- Closes the service opening in a wash cabinet's left wall, and lets air in. The air leaves through the cabinet's floor and takes solvent vapour with it.
- Datum on the wall's outside: y back from the cabinet's front, z up from the bench.
- Opening: 208 wide, 152 high, centred at y = 140, z = 208. Hoses are joined through it, so the panel comes off for service.
- M4 threads in the wall at y = 28 and 252, z = 124 and 292.
- Room on the wall: a pump's flange starts at y = 271, screw heads below reach z = 107, and a plate overhangs at z = 312.
- Hands touch it; fingers must stay out.
- Yearly need: 60.

A flat plate is enough, since the wall round the opening carries it. It is laser cut from 1.2 mm DC01, 240 × 184 mm, which laps the opening by 16 mm on every side and stays 11 mm clear of the pump. Four 4.5 mm holes match the wall's threads.

Air enters through 34 slots, two rows of 17, each 4 × 50 mm. Together they open about 67 cm², and 4 mm keeps a finger out. All of them lie within the opening.

Because people handle the panel, its rim and the slots get a 0.3 mm chamfer on the outside. Fingers also meet the rim's inner edge when the panel comes off, and chamfers on the outside alone would leave it as sharp as the laser cuts it, so it gets the same 0.3 mm. The plate is flat, so a chamfer mill reaches all these edges in two clampings, one for each side. On the back the slots and holes are drawn square, though hands meet them too once the panel is off: the back must be brushed until their edges are broken by 0.2 to 0.3 mm. Powder coating comes last.

The model, in build123d:

```python
"""Service panel. y and z are the brief's; the wall's outside is at x = -426, and the panel lies on it toward -x."""

from build123d import *

SKIN = 1.2
EDGE_BREAK = 0.3  # a chamfer where hands meet a flat plate's cut edge
HALF = 426
HATCH_LAP = 16
SIDE_HATCH, SIDE_HATCH_AT = (208, 152), (140, 208)  # y, z in the left wall
CLEAR = {3: 3.4, 4: 4.5, 5: 5.5, 6: 6.6}
X = Vector(1, 0, 0)
CUT = Mode.SUBTRACT
BASE = (Align.CENTER, Align.CENTER, Align.MIN)


def rods(points, way, d, length, mode=Mode.ADD):
    with Locations(*[Plane(p, z_dir=way) for p in points]):
        Cylinder(d / 2, length, align=BASE, mode=mode)


def holes(points, way, d, depth):
    rods(points, way, d, depth, CUT)


def pads(plane, centres, w, h, radius=0):
    """Rectangles with round corners; at half the width, slots."""
    with BuildSketch(plane) as sketch:
        with Locations(*centres):
            if radius == min(w, h) / 2:
                SlotOverall(max(w, h), min(w, h), rotation=90 * (h > w))
            elif radius:
                RectangleRounded(w, h, radius)
            else:
                Rectangle(w, h)
    return sketch.sketch


def openings(face):
    """The outlines of a face's windows and slots, without its round holes."""
    return [wire for wire in face.inner_wires() if wire.edges().filter_by(GeomType.LINE)]


def at_x(points, x):
    return [(x, y, z) for y, z in points]


def about(centres, offsets):
    return [(x + u, y + v) for x, y in centres for u, v in offsets]


SIDE_SCREWS = about([SIDE_HATCH_AT], [(u * (SIDE_HATCH[0] + HATCH_LAP) / 2, v * (SIDE_HATCH[1] + HATCH_LAP) / 2) for u in (-1, 1) for v in (-1, 1)])


def service_panel_blank():
    wall = Plane.YZ.offset(-HALF)
    with BuildPart() as panel:
        extrude(pads(wall, [SIDE_HATCH_AT], SIDE_HATCH[0] + 2 * HATCH_LAP, SIDE_HATCH[1] + 2 * HATCH_LAP, 6), -SKIN)
        extrude(pads(wall, about([SIDE_HATCH_AT], [(10 * k, v) for k in range(-8, 9) for v in (-35, 35)]), 4, 50, 2), -SKIN, mode=CUT)
        holes(at_x(SIDE_SCREWS, -HALF), -X, CLEAR[4], SKIN)
    return panel.part


with BuildPart() as panel:
    add(service_panel_blank())
    outside, *_, inside = panel.faces().sort_by(Axis.X)
    chamfer([edge for wire in (outside.outer_wire(), inside.outer_wire(), *openings(outside)) for edge in wire.edges()], EDGE_BREAK)

result = panel.part
```
